- Holds a depth camera behind a robot's rear panel, looking straight out through a window.
- Datum: the window's centre, on the panel's outer face.
- Camera: 70 x 18 x 12 mm, 30 g, with two M3 threads in its back, 44 mm apart on its long centreline. Its back must lie 16 mm behind the datum face. The cable leaves at one end.
- Panel: 1.2 mm aluminium. It carries four M3 standoffs whose ends are also 16 mm behind the datum face, at 60 mm across by 32 mm high.
- A window pane 99 x 22 mm, 1.5 mm thick, is stuck to the panel's inner face.
- Free space behind the panel here: 100 x 60 mm.
- Load: the camera's weight and the jolts of door sills. The aim must not shift.
- Indoors, inside the body. 400 a year.

The camera's back and the ends of the standoffs lie in one plane, so a flat plate joins them without a bend. It is 72 x 44 mm with 4 mm corners, cut by laser from 2 mm 5052. That leaves 6 mm from each standoff's centre to the edge. The camera weighs 0.3 N, and a jolt of ten times its weight is still only 3 N, so 2 mm is ample to keep the aim.

Six 3.4 mm holes take M3 screws: four on the 60 x 32 mm pattern and two at 44 mm for the camera. All are driven from behind. The camera goes on at the bench, and the plate then drops onto the standoffs as a unit.

With the camera on the panel side, its front lies 4 mm behind the panel's outer face, just clear of the pane. Inside the body bare aluminium will do, so the plate is only tumbled to take off the edges.

The model, in build123d:

```python
"""Rear camera plate. Its front face, at z = 0, lies 16 mm behind the datum; +z points out through the window."""

from build123d import *

FRAME_T = 2
CAMERA_HOLES = 44
REAR_EYE_POSTS = (60, 32)
CLEAR = {3: 3.4, 4: 4.5, 5: 5.5, 6: 6.6, 8: 9}  # ISO 273 medium


def grid(place, dx, dy, nx=2, ny=2):
    return [place * Pos((i - (nx - 1) / 2) * dx, (j - (ny - 1) / 2) * dy) for i in range(nx) for j in range(ny)]


def pierce(places, d, reach=7):
    with Locations(*places):
        Cylinder(d / 2, 2 * reach, mode=Mode.SUBTRACT)


with BuildPart() as plate:
    with BuildSketch():
        RectangleRounded(REAR_EYE_POSTS[0] + 12, REAR_EYE_POSTS[1] + 12, 4)
    extrude(amount=-FRAME_T)
    pierce(grid(Pos(), *REAR_EYE_POSTS) + grid(Pos(), CAMERA_HOLES, 0, 2, 1), CLEAR[3])

result = plate.part
```
